Under each anticlockwise propeller sits a piece that clips it to the motor by hand. Datum: rotor axis at the face where this piece rests on the motor's coupling base, z up; mm.

The base is 9 wide in x, 33 long and 9 high; below z −9 the motor's bell spins with it. The base's bore on the rotor axis is 4.03 across and free down to z −6.5, where the motor's shaft ends. Two cross pins, 2.5 across and 14 long in x, stand out of its sides at y ±11.5, z −4. Springs push them outward to ±13 at most, and they can be pressed in to ±8.9. At ±11.5 each spring gives 2.5 N; at 6,500 rpm the spin of the pin and the plunger that carries it adds 9.5 N. Sockets in the base's top edges, 3.6 across and 2.3 deep, lie at (5.1, 4.5) and (−5.1, −4.5); bases for the other direction have them mirrored.

The propeller's hub has a 4 mm pilot hole and two M3 screws at x ±6. It pulls up with 20 N and takes 0.4 N m at 6,500 rpm. The clip must go on with a push, and take up height errors of about 0.2. We need 400 a year.

Pushing down has to open the catch, and the catch has to pull tight by itself. Four hooks do both, two at each end, in cheeks 9.1 apart that straddle the base and carry the torque.

Each hook's underside is a ramp that presses the pin inward. Once the pin is past the tip at y 10.6, its spring drives it out along a 15° wedge, which draws the seat down. The pin has 1.5 mm of travel left, worth 1.5 × tan 15° = 0.4 mm of height, which covers the 0.2. At 20 N, thrust pushes each pin back with only 10 × tan 15° = 2.7 N, against 2.5 + 9.5 = 12 N from spring and spin; the spring alone would not outweigh it. The hooks end at z −8.7, 0.3 above the bell.

The plate on top is 4 thick, with side lugs for the two M3 threads and a press hole for a 4 mm dowel that centres the propeller: 14 long, it stands 5 below the plate, in the base's bore. Two 3 mm pegs, 2 long, fit only this hand's base. It is milled in 7075 and anodised, because the pins rub on ramps and wedges at each change.

The model, in FreeCAD:

```python
"""Red propeller seat."""

import math
import FreeCAD as App
import Part
from FreeCAD import Vector

ROOT_R = 0.85
SHAFT_D = 4
BASE_L = 33
BASE_H = 9
PLUNGER_Z = 5
PLUNGER_TRAVEL = 2.6
CROSS_PIN_D = 2.5
CROSS_PIN_Y = 11.5
SEAT_W, SEAT_T, SEAT_GAP, SEAT_STEP, SEAT_STEP_H, HOOK_Y, HOOK_H, HOOK_R = 14, 4, 9.1, 0.8, 2, 10.3, 8.7, 2
JAW_ANGLE, JAW_TIP, JAW_LAND, RAMP_END = 15, 10.6, 0.25, 14.1
PIN_RESERVE, PIN_HEADROOM = 1.5, 0.6  # the pin can follow the jaw's wedge by its reserve, which is 0.4 of height, and stays clear of the hook above it
PIN_RUN = (CROSS_PIN_Y - PLUNGER_TRAVEL, CROSS_PIN_Y + PIN_RESERVE)
PEG_AT = (5.1, 4.5)
PEG_D = 3
PEG_H = 2
PROP_HOLES = 12


def outline(points):
    """A closed outline; a third number rounds that corner."""
    corners = []
    for i, p in enumerate(points):
        at = Vector(p[0], p[1], 0)
        if len(p) > 2:
            before, after = points[i - 1], points[(i + 1) % len(points)]
            u = (Vector(before[0], before[1], 0) - at).normalize()
            v = (Vector(after[0], after[1], 0) - at).normalize()
            angle = u.getAngle(v) / 2
            run = p[2] / math.tan(angle)
            middle = at + (u + v).normalize() * (p[2] / math.sin(angle) - p[2])
            corners.append((at + u * run, middle, at + v * run))
        else:
            corners.append((at, None, at))
    edges = []
    for i, (start, middle, stop) in enumerate(corners):
        if middle is not None:
            edges.append(Part.Arc(start, middle, stop).toShape())
        edges.append(Part.LineSegment(stop, corners[(i + 1) % len(corners)][0]).toShape())
    return Part.Face(Part.Wire(edges))


def mirrored(half):
    """The whole outline from its half on the + side of the first coordinate."""
    return [*half, *[(-p[0], *p[1:]) for p in reversed(half)]]


def both(x, *rest):
    return [(x, *rest), (-x, *rest)]


def across(profile, width, x=0):
    """Extrudes a y, z outline to a width about x."""
    face = outline(profile)
    face.Placement = App.Placement(Vector(x - width / 2, 0, 0), App.Rotation(Vector(1, 1, 1), 120))
    return face.extrude(Vector(width, 0, 0))


def peg_places(hand):
    """hand is 1 on the red couplings, which turn anticlockwise, and -1 on the black."""
    return [(s * PEG_AT[0], s * hand * PEG_AT[1]) for s in (1, -1)]


def jaw(y):
    """The point of a hook's wedge, which touches the cross pin from below."""
    slope = math.radians(JAW_ANGLE)
    return y, PLUNGER_Z - BASE_H - CROSS_PIN_D / 2 / math.cos(slope) + (y - CROSS_PIN_Y) * math.tan(slope)


hand = 1

end, half, slot_top, slot_end = BASE_L / 2, SEAT_W / 2, PLUNGER_Z - BASE_H + CROSS_PIN_D / 2 + PIN_HEADROOM, PIN_RUN[1] + CROSS_PIN_D / 2 + 0.3

lug = [(half, -end), (half, -4, 1.7), (PROP_HOLES / 2 + 4, -4, 1.2)]
plate = outline(mirrored([*lug, *[(p[0], -p[1], *p[2:]) for p in reversed(lug)]])).extrude(Vector(0, 0, SEAT_T))

added = []
for s in (1, -1):
    hook = [(HOOK_Y, 0), (HOOK_Y, slot_top), (slot_end, slot_top, ROOT_R), (*jaw(slot_end), ROOT_R), jaw(JAW_TIP), (JAW_TIP, jaw(JAW_TIP)[1] - JAW_LAND),
            (RAMP_END, -HOOK_H), (end, -HOOK_H, HOOK_R), (end, 0)]
    for x, in both((SEAT_W + SEAT_GAP) / 4):
        added.append(across([(s * p[0], *p[1:]) for p in hook], (SEAT_W - SEAT_GAP) / 2, x=x))
for x, y in peg_places(hand):
    added.append(Part.makeCylinder(PEG_D / 2, PEG_H, Vector(x, y, -PEG_H)))

cuts = []
for y in (end, -end):
    cuts.append(Part.makeBox(SEAT_W, 2 * SEAT_STEP, SEAT_STEP_H, Vector(-half, y - SEAT_STEP, SEAT_T - SEAT_STEP_H)))
for y in (9.5, -9.5):
    window = [(4, y - 3, 1.7), (4, y + 3, 1.7), (-4, y + 3, 1.7), (-4, y - 3, 1.7)]
    cuts.append(outline(window).extrude(Vector(0, 0, SEAT_T)))
cuts.append(Part.makeCylinder(SHAFT_D / 2 - 0.01, SEAT_T))
for x, y in both(PROP_HOLES / 2, 0):
    cuts.append(Part.makeCylinder(3 / 2, SEAT_T, Vector(x, y, 0)))

seat = plate.fuse(added).removeSplitter()
seat = seat.cut(cuts).removeSplitter()

result = seat
Part.show(result)
```
